- Clamps the front bearings on a spindle shaft and forms the turning half of the nose seal.
- Distances run forwards from the bearing's front face.
- Shaft: M52 x 1 thread from 3 to 11 mm, then a plain 50 mm nose.
- Bearing inner ring: 55 bore, 63 outside. The nut presses on it and must stay clear of the outer ring, which starts at 72.
- Fixed cover: 64.3 bore from 3 to 13 mm. A running gap of 0.15 mm is wanted, with sealing air blowing forwards through it.
- Speed 36,000 rpm, proof 42,000 rpm; coolant and chips at the front.
- The shaft's balance is trimmed here from the front, with the cover in place.
- 300 a year.

At 42,000 rpm the rim of a 64 mm nut moves at 141 m/s. As a free ring it would carry 7,850 x 141² = 156 MPa, which 42CrMo4 bears easily.

The outside is 64, for the 0.15 gap. The nut is 15 long, so its front stands 2 mm clear of the cover and throws liquid off ahead of the gap. Its M52 x 1 thread is 9 long, and 6 of that engage the shaft. A relief 3 wide ends the thread, and the last 3 mm close in to 50.2 round the nose to keep chips off it.

Tightening and balancing are done from the front face: two 2.5 mm holes for a pin spanner, and six M2 threads on a 57 circle for balancing screws. Thread and rear face are turned in one chucking, because a tilted face would bend the shaft as it clamps the bearings.

CAD program (build123d, mm):

```python
"""Flinger nut.

z = 0 is the nut's front face and z points rearwards, so the bearing's front face is at z = 15.
FLINGER_Z, FRONT_Z and the ends of NOSE_THREAD are measured rearwards from the shaft's front end instead.
"""

from collections import namedtuple
from math import cos, radians, sin, tan
from build123d import *

FLINGER_Z = 13
FRONT_Z = 28
FLINGER_D = 64
NOSE_D = 50
DOWN = (Align.CENTER, Align.CENTER, Align.MAX)
Groove = namedtuple("Groove", "mouth root z width ramp", defaults=(0,))  # two diameters, its middle, its width and the length of each sloped side
Thread = namedtuple("Thread", "d pitch start end")
Holes = namedtuple("Holes", "name mouths d depth tap point sink", defaults=(None, 140, 0))  # tap: (diameter, pitch, depth)


def polar(d, angle, z=0):
    return Vector(d / 2 * cos(radians(angle)), d / 2 * sin(radians(angle)), z)


def fore(circle, angles, z=0):
    """Mouths of holes in a face that looks forwards."""
    return [Plane(polar(circle, a, z), z_dir=(0, 0, -1)) for a in angles]


def chamfered(rows):
    """The corners (radius, z) of a turned outline."""
    corners, points = [Vector(d / 2, z) for d, z, *_ in rows], []
    for k, (corner, row) in enumerate(zip(corners, rows)):
        sides = corners[k - 1], corners[(k + 1) % len(rows)]
        points += [corner + (side - corner).normalized() * row[2] for side in sides] if row[2:] else [corner]
    return [(p.X, p.Y) for p in points]


def turned(outside, inside=None, grooves=()):
    """Revolves the half section between two outlines, and cuts its grooves."""
    inside = inside or [(0, outside[0][1]), (0, outside[-1][1])]
    with BuildSketch(Plane.XZ) as section:
        Polygon(*chamfered(outside + inside[::-1]), align=None)
        for g in grooves:
            half = (g.mouth / 2, g.width / 2 + g.ramp), (g.root / 2, g.width / 2)
            Polygon(*[(r, g.z - side * w) for side in (1, -1) for r, w in half[::side]], align=None, mode=Mode.SUBTRACT)
    revolve(section.sketch, Axis.Z)


def drilled(*patterns):
    """Cuts holes with their drill points and threads."""
    for h in patterns:
        with Locations(*h.mouths):
            Cylinder(h.d / 2, h.depth, align=DOWN, mode=Mode.SUBTRACT)
            if h.tap:
                Cylinder(h.tap[0] / 2, h.tap[2], align=DOWN, mode=Mode.SUBTRACT)
            if h.sink:
                Cone(0, h.sink / 2, h.sink / 2, align=DOWN, mode=Mode.SUBTRACT)
            if h.point < 180:
                with Locations((0, 0, -h.depth)):
                    Cone(0, h.d / 2, h.d / 2 / tan(radians(h.point / 2)), align=DOWN, mode=Mode.SUBTRACT)


def plain(d, length, edge=0.3):
    return [(d, 0, edge), (d, length, edge)]


NOSE_THREAD = Thread(52, 1, 17, FRONT_Z - 3)
FLINGER_L = FRONT_Z - FLINGER_Z
FLINGER_OUT = plain(FLINGER_D, FLINGER_L, 0.5)
FLINGER_IN = [(NOSE_D + 0.2, 0, 0.3), (NOSE_D + 0.2, 3), (NOSE_THREAD.d, 3), (NOSE_THREAD.d, FLINGER_L)]
FLINGER_RELIEF = Groove(NOSE_THREAD.d - 1, 52.4, 4.5, 3)
FLINGER_HOLES = [Holes("M2 balancing holes", fore(57, range(30, 360, 60)), 1.6, 5.5, (2, 0.4, 4)), Holes("spanner holes", fore(58, [0, 180]), 2.5, 4)]

with BuildPart() as nut:
    turned(FLINGER_OUT, FLINGER_IN, [FLINGER_RELIEF])
    drilled(*FLINGER_HOLES)

result = nut.part
```
